An operator tunes a vibration feeder by turning two potentiometers, each through a dial that shows its setting. Heights are in mm above the panel.

**Fits on**
- Shaft: 6 across, ending at 12. From 5 upward it has a flat, 4.5 across.
- Round the shaft: a bush 7 across, up to 3.5, and a nut 10 across flats, up to 2. The dial must not rub on either.

**Shows**
- Scale marks begin 9 from the axis. The pointer is opposite the shaft's flat.

**Withstands**
- A leaning hand may press it down with 150 N.
- It must stay on without play, though shafts vary a little.
- Dry room, 15 to 35 °C; flame rating V-0.

**Room**
- 25 above the panel.

**Quantity**
- 2,000 a year over five years.

A push-on dial needs no set screw, but its bore must grip shafts that vary. Moulding can form the grip: four small ribs in a D-shaped bore, each overlapping the shaft by 0.1 mm. They crush as the dial goes on, while the bore itself stays 0.1 to 0.2 mm clear. Ten thousand dials over five years justify the mould, and flame-retardant ABS meets V-0.

The body is 13.5 mm across at its foot and 14.5 high, with 1.5° of draft. A skirt 16 across ends 1 mm inside the scale marks. A groove down the side, opposite the flat, is the pointer.

A recess underneath, 8.6 wide and 2.5 deep, takes in the end of the bush. Its ceiling rests on the shoulder where the shaft's flat begins, which holds the dial 0.5 mm above the nut. A hand then presses on about 4.6 mm² there: 150/4.6 = 33 MPa, below the roughly 40 MPa at which ABS yields. The bore ends 2 mm beyond the shaft, so the shoulder alone sets the height.

The model, in FreeCAD:

```python
"""Dial. z = 0 is its underside, 2.5 mm above the panel."""

import math

import FreeCAD as App
import Part
from FreeCAD import Vector

DRAFT = 0.6
DIAL_D, DIAL_H, SKIRT_D, SKIRT_H, DIAL_BORE, DIAL_RECESS = 13.5, 14.5, 16, 2, 11.5, 2.5
SHAFT_D = 6
SHAFT_FLAT = 1.5
DIAL_PLAY, RIB_R, RIB_CRUSH = 0.2, 0.5, 0.1  # each a side


def tapered_cylinder(radius, height, taper):
    return Part.makeCone(radius, radius - height * math.tan(math.radians(taper)), height)


def rectangle(width, depth, y, z):
    """Wire centred on (0, y, z)."""
    x, y1, y2 = width / 2, y - depth / 2, y + depth / 2
    return Part.makePolygon(
        [Vector(-x, y1, z), Vector(x, y1, z), Vector(x, y2, z), Vector(-x, y2, z), Vector(-x, y1, z)]
    )


dial = tapered_cylinder(DIAL_D / 2, DIAL_H, 1.5)
dial = dial.makeFillet(0.8, [e for e in dial.Edges if e.CenterOfMass.z > DIAL_H - 0.01])

# pointer groove
inset = DIAL_H * math.tan(math.radians(1))
groove = Part.makeLoft(
    [
        rectangle(1 - 2 * inset, 2 - 2 * inset, -DIAL_D / 2, 0),
        rectangle(1, 2, -DIAL_D / 2, DIAL_H),
    ],
    True,
    True,
)
dial = dial.cut(groove).removeSplitter()

dial = dial.fuse(tapered_cylinder(SKIRT_D / 2, SKIRT_H, 1.5)).removeSplitter()
dial = dial.cut(tapered_cylinder(SHAFT_D / 2 + 1.3, DIAL_RECESS, 2))

# D-shaped bore, with draft on the round and on the flat
bore = tapered_cylinder(SHAFT_D / 2 + DIAL_PLAY, DIAL_BORE, DRAFT)
slope = math.tan(math.radians(DRAFT))
flat_y = SHAFT_FLAT + DIAL_PLAY
z1, z2 = -1, DIAL_BORE + 1
beyond_flat = Part.Face(
    Part.makePolygon(
        [
            Vector(-SHAFT_D, flat_y - z1 * slope, z1),
            Vector(-SHAFT_D, SHAFT_D, z1),
            Vector(-SHAFT_D, SHAFT_D, z2),
            Vector(-SHAFT_D, flat_y - z2 * slope, z2),
            Vector(-SHAFT_D, flat_y - z1 * slope, z1),
        ]
    )
).extrude(Vector(2 * SHAFT_D, 0, 0))
dial = dial.cut(bore.cut(beyond_flat)).removeSplitter()

# crush ribs
rib_r = SHAFT_D / 2 + RIB_R - RIB_CRUSH
rib_points = [
    (rib_r * math.cos(math.radians(a)), rib_r * math.sin(math.radians(a))) for a in (-150, -30)
]
rib_points += [(x, SHAFT_FLAT + RIB_R - RIB_CRUSH) for x in (-SHAFT_D / 4, SHAFT_D / 4)]
ribs = [
    Part.makeCylinder(RIB_R, DIAL_BORE - DIAL_RECESS, Vector(x, y, DIAL_RECESS + 1))
    for x, y in rib_points
]
dial = dial.multiFuse(ribs).removeSplitter()

result = dial
Part.show(result)
```
